The end stop of a robot's base axis is a steel dog that swings on a fixed pivot. This piece is that pivot.

Requirements:
- It stands in a round socket in the iron base, 32 mm across and 10 mm deep. An M16 thread continues below the socket's floor on the same axis.
- The dog is 15.9 mm thick, lies on the face round the socket and has a 32.6 mm hole. It must swing 20 degrees each way by a light push, even when the M16 screw is fully tight, and must not lift off.
- Side load from the dog: about 24 kN at the drive's peak torque, and an estimated 120 kN once, in a crash at full speed. After a crash the piece is inspected and may be changed.
- Oily, dusty workshop; 1,500 a year.

The screw must clamp the pivot and leave the dog free, so I make a flanged bush that the screw pulls down on the socket's floor. It is turned from bright C45 bar in one piece and blackened.

The stem is 31.96 mm across: a close fit in the socket, with 0.64 mm of play in the dog's hole. It is 26.5 mm long. Of this 10 mm stands in the socket and 16.5 mm above it, which leaves the dog 0.6 mm of axial play. The flange, 44 x 4 mm, overlaps the hole's edge by 5.7 mm all round and keeps the dog down. A 0.6 mm chamfer leads the stem in.

The 16.5 mm bore clears the M16 screw's shank and leaves 590 mm² of steel. At peak torque that bears 24,000 / 590 = 41 MPa in shear, and in the crash about 200 MPa, without help from the screw. The dog's push also bends the stem, as it acts about 8 mm above the socket. With a section modulus of 2,980 mm³ that adds 24,000 x 8 / 2,980 = 64 MPa at peak torque and about 320 MPa in the crash. Shear and bending together then make about 480 MPa, above the least yield point of such bar. The stem may bend and the socket's edge may dent then, hence the inspection.

The bore's upper edge has a 45 degree chamfer to 18 mm across. The fillet under the screw's head is up to 17.7 mm across, so it would ride on a sharp 16.5 mm edge and keep the head from seating flat.

The model, in OpenSCAD:

```openscad
// Stop bush.

$fn = 96;

LEAD = 0.6;
SLIP = 0.04;
BUSH_D = 32;
BUSH_H = 26.5;
BUSH_FLANGE = [44, 4];  // diameter, thickness
BUSH_BORE = 16.5;
BUSH_MOUTH = 18;  // clears the fillet under the screw's head

module bush() {
    body_r = (BUSH_D - SLIP) / 2;
    flange_r = BUSH_FLANGE[0] / 2;
    bore_r = BUSH_BORE / 2;
    mouth_r = BUSH_MOUTH / 2;
    top = BUSH_H + BUSH_FLANGE[1];

    rotate_extrude()
        polygon([
            [bore_r, 0],
            [body_r - LEAD, 0],
            [body_r, LEAD],
            [body_r, BUSH_H],
            [flange_r, BUSH_H],
            [flange_r, top],
            [mouth_r, top],
            [bore_r, top - (mouth_r - bore_r)]  // 90 degree countersink
        ]);
}

bush();
```
